This part closes the bottom of a pipette's handle, holds the blow-out spring and joins handle to manifold. Heights are from the handle's foot, up positive.

- Handle: M18 x 1 inside thread from 0 to 9.5 mm. An M2.5 set screw through its wall at 6.2 mm must keep this part from unscrewing.
- A metal nut's face, 9.6 to 14 mm across, lies at 8.5 mm. A washer 12 x 1.6 mm is held up against it by a spring of 10 mm outside diameter, whose lower end sits at -7 mm. The washer must stop firmly after moving down 2.5 mm.
- A 3 mm rod slides through the middle.
- Manifold: its neck has a flange face at -10.5 mm. On it stand a 12 mm spigot and two opposite dogs, 2.4 mm wide, all 1.3 mm high. They must not turn against the handle. A coupling nut's M18 x 1 thread reaches up to -3.5 mm.

The thumb can put 40 N on the washer's stop. The part is steamed at 121 °C with the spring loaded. 5,000 a year.

Both neighbours use M18 x 1, so one continuous outside thread serves handle and coupling nut. The part stays under spring load in steam, where PP would creep; I mould it in PEI, with two slides for the thread.

It reaches from -10.5 to 8.5 mm and screws up to the metal nut. Inside, a 10.5 to 10.8 mm room guides the spring, which stands on a 2 mm floor with a 3.3 mm hole for the rod. Above it the bore widens to 12.3 mm for the washer. The ledge between lies at 4.4 mm, exactly 2.5 mm under the resting washer. It bears on 21.5 mm², so 40 N gives 1.9 MPa.

Six keyways cross the upper thread. Turning back to the nearest one for the set screw costs at most a sixth of a turn, which adds 0.17 mm to the washer's travel.

Below, a 12.1 mm socket takes the spigot, and two 2.5 mm notches take the dogs. The same notches serve a spanner at assembly.

CAD program (FreeCAD, mm):

```python
"""Spring cup, upright; z = 0 is its lower end, 10.5 mm below the handle's foot."""

import math
import FreeCAD as App
import Part
from FreeCAD import Vector

DRAFT = 0.6
BLOW_OUT = 2.5
NECK_SPIGOT = 12
DOG_W = 2.4
DOG_H = 1.3
COUPLING_D = 18
SEAT = 8.5
CUP_FLOOR = -7
CUP_END = -10.5
WASHER_T = 1.6
CUP_THREAD, CUP_SCREW, CUP_SCREW_D, KEYWAYS, KEYWAY_R = SEAT - CUP_END - 0.6, 6.2, 2.5, 6, 7.8
ROD_D = 3


def turned(*points):
    """A body of revolution about z from (radius, height) corners."""
    corners = [Vector(x, 0, z) for x, z in points]
    profile = Part.Face(Part.makePolygon(corners + corners[:1]))
    return profile.revolve(Vector(0, 0, 0), Vector(0, 0, 1), 360)


def keyways():
    """One of them takes the set screw that keeps the spring cup from unscrewing."""
    def outline(z, grow):
        x1, x2 = KEYWAY_R - grow, KEYWAY_R + 3 + grow
        y = (CUP_SCREW_D + 0.15) / 2 + grow
        return Part.makePolygon([Vector(x1, -y, z), Vector(x2, -y, z), Vector(x2, y, z), Vector(x1, y, z), Vector(x1, -y, z)])

    bottom = CUP_SCREW - CUP_END - 1.6
    way = Part.makeLoft([outline(bottom, 0), outline(bottom + SEAT, SEAT * math.tan(math.radians(DRAFT)))], True, True)
    return [way.rotated(Vector(0, 0, 0), Vector(0, 0, 1), i * 360 / KEYWAYS) for i in range(KEYWAYS)]


def make_spring_cup():  # M18 x 1; its ledge is the second stop
    r, floor, top = COUPLING_D / 2, CUP_FLOOR - CUP_END, SEAT - CUP_END
    ledge, socket = top - WASHER_T - BLOW_OUT, DOG_H + 0.2
    cup = turned((NECK_SPIGOT / 2 + 0.05, 0), (r, 0), (r, CUP_THREAD), (r - 0.8, CUP_THREAD), (r - 0.8, top), (6.2, top), (6.15, ledge), (5.4, ledge),
                 (5.25, floor), (ROD_D / 2 + 0.15, floor), (ROD_D / 2 + 0.15, socket), (NECK_SPIGOT / 2 + 0.05, socket))
    length, width = 2 * r + 1, DOG_W + 0.1
    notches = Part.makeBox(length, width, 2 * socket, Vector(-length / 2, -width / 2, -socket))  # notches for a spanner and for the neck's dogs
    return cup.cut([notches] + keyways()).removeSplitter()


result = make_spring_cup()
Part.show(result)
```
